A levitated turbomolecular pump, built 600 times a year, needs a foot that carries its bearing column, collects the exhaust and stands on a 244 mm water-cooled plate. Measured from the underside, the column's 140 mm flange sits at 95 mm, its 115.9 mm spigot reaching 30 mm down; a drag stator hangs from a 219.9 mm flange at 141 mm, its 186 mm barrel ending at 71 mm; and the case's flange stops at 145 mm, has a 234 mm bore, and brings sixteen M8 screws and eight 8 mm dowels on a 252 mm circle, the dowels carrying 16 kN m if the rotor seizes. Ports for exhaust (38 mm bore, height 44 mm), nitrogen (8, 36) and connector (32, 30) lie at 0°, 35° and −90°; a 28 mm heater band keeps chlorine and fluorine exhaust above 60 °C, but none may reach the wiring.

Two rooms are needed: a warm one for exhaust and a clean one for wiring. Both are turned into one piece of 6061-T6, which conducts heater and motor heat well; nickel plating resists the gas.

- **Inner tube.** A 12 mm wall, 116 to 140 mm across, separates the rooms, carries the column and leads its heat down to the cooling plate. The rooms still meet through the column, which is open at its top: nitrogen must flow up through it whenever process gas is pumped, or the gas reaches the wiring.
- **Exhaust channel.** Its floor at 55 mm lies 16 mm below the drag stator. The outlet bore runs partly under this floor and opens upward into the channel. 
- **Heater seat.** The outside is recessed to 216 mm, leaving 14 mm of metal round the drag stator. The same metal leads down to the cooling plate: the band's 300 W, over 0.1 m of wall with a section of about 0.019 m² at 167 W/m K, makes only 300 × 0.1 / (167 × 0.019) = 9.5 K. With the water running steadily the exhaust would therefore fall below 60 °C. So the cooling plate's designer is asked for a normally closed solenoid valve, 4 mm bore for 3 bar, in the feed to the plate's tube, and the controller's designer to open it only while the probe screwed into the base at −54° reads above 65 °C. With the water shut, the pump's outside, about 0.35 m² at 10 W/m² K, loses 0.35 × 10 × 60 = 210 W at 65 °C in a room at 5 °C, which the band's 300 W covers. The 5 K in hand is for the plate, 0.8 kg beside the base's 9.9 kg: left at 15 °C when the valve shuts, it draws the base down by 50 × 0.8 / 10.7 = 3.7 K. The model below shows the base alone, with the thread for the probe and the port for the nitrogen; the valve and the nitrogen supply lie outside it.
- **Case joint.** The flanges stay 1 mm apart, so the O-ring sits in a groove round the 233.9 mm neck.
- **Dowels.** Each takes 16 kN m / 0.126 m / 8 = 15.9 kN. Over 8 × 14 mm that averages 142 MPa; the higher peak at the mouth needs testing.

CAD program (CadQuery, mm):

```python
"""Base."""

import math
import cadquery as cq


class Bolts:
    def __init__(self, m, r, n, start):
        self.m, self.r, self.n, self.start = m, r, n, start


class Seal:
    def __init__(self, bore, cord):
        self.bore, self.cord = bore, cord


class Port:
    def __init__(self, angle, r, z, bore, depth, seal, bolts, thread):
        self.angle, self.r, self.z = angle, r, z
        self.bore, self.depth = bore, depth
        self.seal, self.bolts, self.thread = seal, bolts, thread


PITCH = {3: 0.5, 4: 0.7, 5: 0.8, 6: 1, 8: 1.25, 10: 1.5}
GLAND = {2: (2.7, 1.5), 3: (4, 2.3)}  # O-ring cord: width and depth of its groove
PLAY, EDGE = 0.05, 0.5  # off a spigot's radius, chamfer
PAD_H = 15
LEG_H = 33
LEGS = Bolts(10, 104, 4, 45)
PLATE_T = 11
PLATE_BOLTS = Bolts(5, 106, 4, 20)  # clear of the port bores above
PLATE_Z = PAD_H + LEG_H
BASE_Z = PLATE_Z + PLATE_T
BASE_R, BASE_H, FLANGE_R, BASE_FLANGE_T = 121.5, 144, 134, 18
NECK_R = 117
NECK_H = 9.5
NECK_SEAL_Z = 5
CAVITY_R, BOSS_R, BOSS_H, WELL_R, CHANNEL_R, CHANNEL_Z = 58, 70, 95, 94, 93.5, 55
COVER_H = 48
RIB_R = 132.7
RIB_H = 8.5
COVER_Z = BASE_H - BASE_FLANGE_T - COVER_H - 0.3
COVER_ANGLES = (5, 55, 125, 175)
COVER_ROWS = (4, COVER_H - 4)
LEAD_ANGLE = -58
LEAD_Z = 15
HEATER_R = 108
CLIP_ANGLE = LEAD_ANGLE - 17
CLIP_SCREW = 11.5
EARTH_ANGLE = LEAD_ANGLE - 42
EARTH_Z = 33
OUTLET = Port(0, 117, 44, 38, 45, Seal(41, 2), Bolts(5, 27.5, 4, 45), 10)
PURGE = Port(35, 120, 36, 8, 64, Seal(14, 2), Bolts(3, 15, 4, 45), 8)
SOCKET = Port(-90, 115, 30, 32, 62, Seal(37, 2), Bolts(3, 28, 4, 45), 8)
PROBE_ANGLE, PROBE_Z, PROBE_SEAT, PROBE_RECESS, PROBE_THREAD = -54, 29, 114, 23, 14  # the probe governs the cooling water's valve
EYE_ANGLES, EYE_Z, EYE_THREAD = (-79, 79, 169), BASE_H - BASE_FLANGE_T / 2, 15  # M8 eyes for a three-leg sling
LID_BOLTS = Bolts(5, 70, 6, 30)
LID_SEAL = Seal(121, 3)
CASE_Z = BASE_Z + BASE_H + 1  # the flanges stay apart: the screws, at 8 N m, clamp the stator stack
CASE_BOLTS, CASE_SEAL = Bolts(8, 126, 16, 0), Seal(229, 3)
DOWELS = Bolts(8, CASE_BOLTS.r, 8, 17)
DOWEL_L = 24
DOWEL_H = 10
STEP_R = 110
DRAG_Z = CASE_Z - 4
DRAG_BOLTS = Bolts(6, 100.5, 12, 15)
COLUMN_BOLTS = Bolts(6, 64, 6, 0)


def level(z):
    return cq.Workplane("XY", origin=(0, 0, z))


def side(angle, r, z):
    """A place on the pump's side: its z points outward, its y upward."""
    c, s = math.cos(math.radians(angle)), math.sin(math.radians(angle))
    return cq.Workplane(cq.Plane(origin=(r * s, -r * c, z), xDir=(c, s, 0), normal=(s, -c, 0)))


def circle_of(place, bolts):
    return place.polarArray(bolts.r, bolts.start, 360, bolts.n)


def section(*corners):
    """Half section of a turned piece; a corner is (r, z) or (r, z, chamfer)."""
    points = []
    for i, (r, z, *size) in enumerate(corners):
        if not size:
            points.append((r, z))
            continue
        for end in corners[i - 1], corners[(i + 1) % len(corners)]:
            share = size[0] / math.hypot(end[0] - r, end[1] - z)
            points.append((r + share * (end[0] - r), z + share * (end[1] - z)))
    return cq.Workplane("XZ").polyline(points).close()


def tap(body, places, m, depth):
    """Blind threads, drilled two pitches deeper."""
    return (
        body
        .cut(places.circle(m / 2).extrude(-depth))
        .cut(places.circle((m - PITCH[m]) / 2).extrude(-(depth + 2 * PITCH[m])))
    )


def gland(body, face, seal):
    width, depth = GLAND[seal.cord]
    return body.cut(face.circle(seal.bore / 2 + width).circle(seal.bore / 2).extrude(-depth))


FLIP = cq.Workplane(cq.Plane(origin=(0, 0, 0), xDir=(1, 0, 0), normal=(0, 0, -1)))
COVER_SCREWS = [(hand * angle, z) for hand in (1, -1) for angle in COVER_ANGLES for z in COVER_ROWS]
HEATER_SCREWS = [side(EARTH_ANGLE, HEATER_R, COVER_Z + EARTH_Z), side(CLIP_ANGLE, HEATER_R, COVER_Z + LEAD_Z + CLIP_SCREW)]
CASE_THREAD = 15.5
COLUMN_THREAD = 12
LID_THREAD = 12
LEG_THREAD = 18
COVER_THREAD = 6.5
EARTH_THREAD = 8


def base_section():
    flange, top = BASE_H - BASE_FLANGE_T, BASE_H + NECK_H
    seat, neck, (width, depth) = DRAG_Z - BASE_Z, NECK_R - PLAY, GLAND[CASE_SEAL.cord]
    low, high = BASE_H + NECK_SEAL_Z - width / 2, BASE_H + NECK_SEAL_Z + width / 2
    return section(
        (CAVITY_R, 0, EDGE), (BASE_R, 0, EDGE), (BASE_R, COVER_Z), (RIB_R, COVER_Z), (RIB_R, COVER_Z + RIB_H),
        (HEATER_R, COVER_Z + RIB_H), (HEATER_R, flange - RIB_H), (RIB_R, flange - RIB_H), (RIB_R, flange), (FLANGE_R, flange, EDGE),
        (FLANGE_R, BASE_H, EDGE), (neck, BASE_H), (neck, low), (NECK_R - depth, low), (NECK_R - depth, high), (neck, high),
        (neck, top, EDGE), (STEP_R, top, EDGE), (STEP_R, seat), (WELL_R, seat, EDGE), (WELL_R, BOSS_H), (CAVITY_R, BOSS_H, EDGE))


base = base_section().revolve(360, (0, 0, 0), (0, 1, 0))
# exhaust channel
base = base.cut(level(CHANNEL_Z).circle(CHANNEL_R).circle(BOSS_R).extrude(BOSS_H - CHANNEL_Z))
for port in OUTLET, PURGE, SOCKET:
    face = side(port.angle, port.r, port.z)
    base = base.cut(side(port.angle, port.r, COVER_Z / 2).rect(BASE_R, COVER_Z).extrude(10))
    base = base.cut(face.circle(port.bore / 2).extrude(-port.depth))
    base = gland(base, face, port.seal)
    base = tap(base, circle_of(face, port.bolts), port.bolts.m, port.thread)
probe = side(PROBE_ANGLE, PROBE_SEAT, PROBE_Z)
base = base.cut(probe.circle(PROBE_RECESS / 2).extrude(10))
base = tap(base, probe, 8, PROBE_THREAD)
base = gland(base, FLIP, LID_SEAL)
base = tap(base, circle_of(level(BASE_H), CASE_BOLTS), CASE_BOLTS.m, CASE_THREAD)
base = base.cut(circle_of(level(BASE_H), DOWELS).circle(DOWELS.m / 2).extrude(-(DOWEL_L - DOWEL_H + 1)))
base = tap(base, circle_of(level(DRAG_Z - BASE_Z), DRAG_BOLTS), DRAG_BOLTS.m, COLUMN_THREAD)
base = tap(base, circle_of(level(BOSS_H), COLUMN_BOLTS), COLUMN_BOLTS.m, COLUMN_THREAD)
base = tap(base, circle_of(FLIP, LID_BOLTS), LID_BOLTS.m, LID_THREAD)
base = tap(base, circle_of(FLIP, PLATE_BOLTS), PLATE_BOLTS.m, LID_THREAD)
base = tap(base, circle_of(FLIP, LEGS), LEGS.m, LEG_THREAD)
for angle, z in COVER_SCREWS:
    base = tap(base, side(angle, RIB_R, COVER_Z + z), 3, COVER_THREAD)
for angle in EYE_ANGLES:
    base = tap(base, side(angle, FLANGE_R, EYE_Z), 8, EYE_THREAD)
for place in HEATER_SCREWS:
    base = tap(base, place, 4, EARTH_THREAD)

result = base
```
